A fan impeller of glass-filled nylon needs a core through which it can be pressed on its motor's shaft; it runs at up to 25,000 rpm, warm, with 0.016 N m and 0.025 at peak. The shaft is 4 mm, knurled, and its end is the datum: the nylon hub, 10 mm across, is moulded round the core and ends 7.3 mm from there, and still parts begin at 10 mm. The pair is balanced afterwards, so the core must run true; 30,000 a year.

Nylon pressed straight on the shaft would creep when warm and lose its grip, so a brass sleeve takes the press fit. Its bore is 3.98 mm, 0.02 mm under the shaft.

The sleeve is 7.3 mm long, as long as the hub allows, to keep the impeller square to the shaft. With 6.5 mm outside it has a wall of 1.26 mm and leaves 1.75 mm of nylon round it. The outside is knurled, so the moulded hub can't turn or slide on it.

C360 brass turns quickly and cleanly. Outside, knurl and reamed bore are made in one holding from bar, because any offset between them would become imbalance at 25,000 rpm. A 0.3 mm chamfer at the motor's end of the bore leads the shaft in.

The model, in build123d:

```python
"""Impeller bush."""

from build123d import *

THIN = 1.5
DISC_Z = 38.7
TRIM_H = 0.6
FAN_SHAFT = 4
FAN_SHAFT_Z = 33.5
BUSH_D = 6.5
BUSH_BORE = FAN_SHAFT - 0.02
BUSH_L = DISC_Z + THIN + TRIM_H - FAN_SHAFT_Z
BUSH_CHAMFER = 0.3

# The knurl that holds it in the impeller is drawn plain
r, hole = BUSH_D / 2, BUSH_BORE / 2
with BuildPart() as bush:
    with BuildSketch(Plane.XZ):
        Polygon((hole, 0), (r, 0), (r, BUSH_L), (hole + BUSH_CHAMFER, BUSH_L), (hole, BUSH_L - BUSH_CHAMFER), align=None)
    revolve()

result = bush.part
```
